- Upright cross wall in the frame of a small indoor mobile robot. It carries the rear half of the top frame.
- Datum: floor, midway between the drive wheels; x aft, y right, z up. The wall's forward face is at x = 142.
- Base plate top: z = 30. Top frame underside: z = 384, with M6 screws at x = 160, y = 0 and ±120.
- Skin's inner face: y = ±208, M5 screws at x = 127, z = 55.
- Side panels' inner faces: y = ±186, M5 screws at x = 126, z = 208 and 354.
- Caster brackets meet the aft face at y = ±132, z = 100 to 104.
- Also aft: scanner bracket, M5 at y = ±38, z = 54 and 104; electronics, M5 at y = ±168, z = 215 and 330.
- Forward: battery shelf at y = ±30, z = 127 to 132; ribs at y = ±98.5; two electric units that the wall cools, M4, round y = ±134, z = 250: a precharge unit on the left, its holes 40 apart in y and 66 in z, and a brake chopper on the right, 40 and 86.
- Cable bundles pass at y = ±135, z = 357 and at y = 0, z = 79, in rubber grommets for 70 x 22 holes, 67 x 19 inside.
- Keep clear of a laser fan centred at x = 290, y = 0, reaching 130° either side of aft, z = 125 to 175.
- Load: 810 N down at rest, from a payload of 1,000 N centred up to x = 100; doubled over sills.
- 200 a year.

The wall needs threaded faces in three directions, so I fold it from one 3 mm sheet of S355, laser-cut. Its grade, S355MC, welds to the base and folds to an inside radius of 3 mm.

Returns 32 mm deep along both edges stiffen the wall and carry the M5 clinch nuts for skin and side panels. A head flange reaches aft to x = 175 under the top frame, with three M6 clinch nuts.

The width follows the neighbours: ±208 at the foot and ±186 at the shoulder. Between them the laser fan crosses the wall's aft face at 145 x tan 50° = 173 mm from the middle, so a waist at ±160 keeps 13 mm clear. The waist is 320 mm wide; 1,620 N over 960 mm² is about 1.7 MPa. The top frame's screws stand 16.5 mm aft of the sheet's middle, which adds up to 26,700 N mm of bending. Level with the upper cable windows 232 mm of sheet is left; without the returns' help it would see 77 MPa, against a yield of 355 MPa. So stiffness and fixing faces set the design.

Tabs locate the wall in the base plate, and slots take the caster brackets' tabs. The cable windows have round ends for rubber edging, with tie slots below.

The model, in CadQuery:

```python
"""Rear wall."""

import cadquery as cq

LENGTH = 700
DECK_TOP = 395
WIDTH = 420
SHELL_T = 2
SHELL_SCREW_X, SHELL_SCREW_Z = 127, 55
DECK_T = 3
DECK_Z = DECK_TOP - DECK_T
CLEAR = {3: 3.4, 4: 4.5, 5: 5.5, 6: 6.6, 8: 9}
CLINCH = {3: 4.2, 4: 5.4, 5: 6.4, 6: 8.7, 8: 10.5}
STANDOFF = {3: 4.2, 5: 7.1}
TAB_PLAY = 0.3
TOP_T = 8
TOP_Z = DECK_Z - TOP_T
TOP_SCREW_X = 160
TOP_SCREW_YS = (-120, 0, 120)
BASE_Z = 25
BASE_T = 5
BASE_TOP = BASE_Z + BASE_T
WALL_X, WALL_T, WAIST_Y, WAIST_R = 142, 3, 160, 12  # the waist keeps the wall out of the laser fan
WALL_OUT = WALL_X + WALL_T
FOOT_TOP, SHOULDER_Z, SHOULDER_TOP, SHOULDER_Y, RETURN_X = 118, 190, 368, 186, 113
HEAD_Y, HEAD_X = 176, 175
WALL_TAB_Y, WALL_TAB = 80, 30
WINDOW_W, WINDOW_H, WINDOW_Y, WINDOW_Z = 70, 22, 135, 357  # the harness passes beside the battery
TIE_L = 7
TIE_W = 4
TIE_DROP = 19
BRIDGE_T = 4
BRIDGE_TAB = 40
LEDGE_T = 5
LEDGE_TOP = 132
LEDGE_TAB_Y = 30
LEDGE_TAB = 20
PANEL_SCREW_X = 126
PANEL_SCREW_ZS = (208, 354)
CASTER_Y = 132
CASTER_H = 100
CHEEK_MID = 79
CHEEK_SCREWS = [(a * 38, CHEEK_MID + b * 25) for a in (-1, 1) for b in (-1, 1)]
POWER_SCREWS = [(s * 168, z) for s in (-1, 1) for z in (215, 330)]
UNIT_W = 56
UNIT_EAR = 10
BAY_Y, BAY_Z, CHOPPER_L, PRECHARGE_L = 134, 250, 96, 76  # chopper and precharge unit stand beside the battery; the rear wall is their heat sink
BOTH = (-1, 1)


def block(x0, x1, y0, y1, z0, z1):
    return cq.Workplane("XY").box(x1 - x0, y1 - y0, z1 - z0, centered=False).translate((x0, y0, z0))


def folded(outer, inner, bends, t):
    """A folded sheet between two blocks; the inside radius is one thickness."""
    return outer.edges(bends).fillet(2 * t).cut(inner.edges(bends).fillet(t))


def cross_wall():
    """The folded wall with its tabs, cable windows and nut holes: returns for the skin and the side panels, a head flange for the top frame."""
    t, foot_y = WALL_T, WIDTH / 2 - SHELL_T
    wall = block(WALL_X, WALL_OUT, -WAIST_Y, WAIST_Y, FOOT_TOP, SHOULDER_Z)
    for y, z0, z1 in ((foot_y, BASE_TOP, FOOT_TOP), (SHOULDER_Y, SHOULDER_Z, SHOULDER_TOP)):
        wall = wall.union(
            folded(
                block(RETURN_X, WALL_OUT, -y, y, z0, z1),
                block(RETURN_X, WALL_X, t - y, y - t, z0, z1),
                "|Z and >X",
                t,
            )
        )
    wall = wall.edges("|X").filter(lambda e: abs(abs(e.Center().y) - WAIST_Y) < 0.01).fillet(WAIST_R)
    wall = wall.union(
        folded(
            block(WALL_X, HEAD_X, -HEAD_Y, HEAD_Y, SHOULDER_TOP, TOP_Z),
            block(WALL_OUT, HEAD_X, -HEAD_Y, HEAD_Y, SHOULDER_TOP, TOP_Z - t),
            "|Y and <X and >Z",
            t,
        )
    )
    for s in BOTH:
        wall = wall.union(
            block(WALL_X, WALL_OUT, s * WALL_TAB_Y - WALL_TAB / 2, s * WALL_TAB_Y + WALL_TAB / 2, BASE_Z + 1, BASE_TOP)
        )
    return (
        wall.copyWorkplane(cq.Workplane("YZ"))
        .pushPoints([(s * LEDGE_TAB_Y, LEDGE_TOP - LEDGE_T / 2) for s in BOTH])
        .rect(LEDGE_TAB + 2 * TAB_PLAY, LEDGE_T + 2 * TAB_PLAY)
        .cutBlind(LENGTH)
        .pushPoints([(s * WINDOW_Y, WINDOW_Z) for s in BOTH] + [(0, CHEEK_MID)])
        .slot2D(WINDOW_W, WINDOW_H)
        .cutBlind(LENGTH)
        .pushPoints(
            [(s * (WINDOW_Y - WINDOW_H), WINDOW_Z - TIE_DROP) for s in BOTH]
            + [(s * WINDOW_W / 4, CHEEK_MID - TIE_DROP) for s in BOTH]
        )
        .slot2D(TIE_L, TIE_W)
        .cutBlind(LENGTH)
        .cut(
            cq.Workplane("XZ")
            .pushPoints([(SHELL_SCREW_X, SHELL_SCREW_Z)] + [(PANEL_SCREW_X, z) for z in PANEL_SCREW_ZS])
            .circle(CLINCH[5] / 2)
            .extrude(LENGTH, both=True)
        )
        .cut(
            cq.Workplane("XY")
            .pushPoints([(TOP_SCREW_X, y) for y in TOP_SCREW_YS])
            .circle(CLINCH[6] / 2)
            .extrude(LENGTH)
        )
    )


def unit_screws(length):
    return [(a * (length - UNIT_EAR) / 2, b * (UNIT_W / 2 - 8)) for a in BOTH for b in BOTH]


BAY_FIXINGS = [(y + b, BAY_Z + a) for y, length in ((-BAY_Y, PRECHARGE_L), (BAY_Y, CHOPPER_L)) for a, b in unit_screws(length)]

result = (
    cross_wall()
    .copyWorkplane(cq.Workplane("YZ"))
    .pushPoints([(s * CASTER_Y, CASTER_H + BRIDGE_T / 2) for s in BOTH])
    .rect(BRIDGE_TAB + 2 * TAB_PLAY, BRIDGE_T + 2 * TAB_PLAY)
    .cutBlind(LENGTH)
    .pushPoints(CHEEK_SCREWS)
    .circle(CLEAR[5] / 2)
    .cutBlind(LENGTH)
    .pushPoints(POWER_SCREWS)
    .circle(STANDOFF[5] / 2)
    .cutBlind(LENGTH)
    .pushPoints(BAY_FIXINGS)
    .circle(CLINCH[4] / 2)
    .cutBlind(LENGTH)
)
```
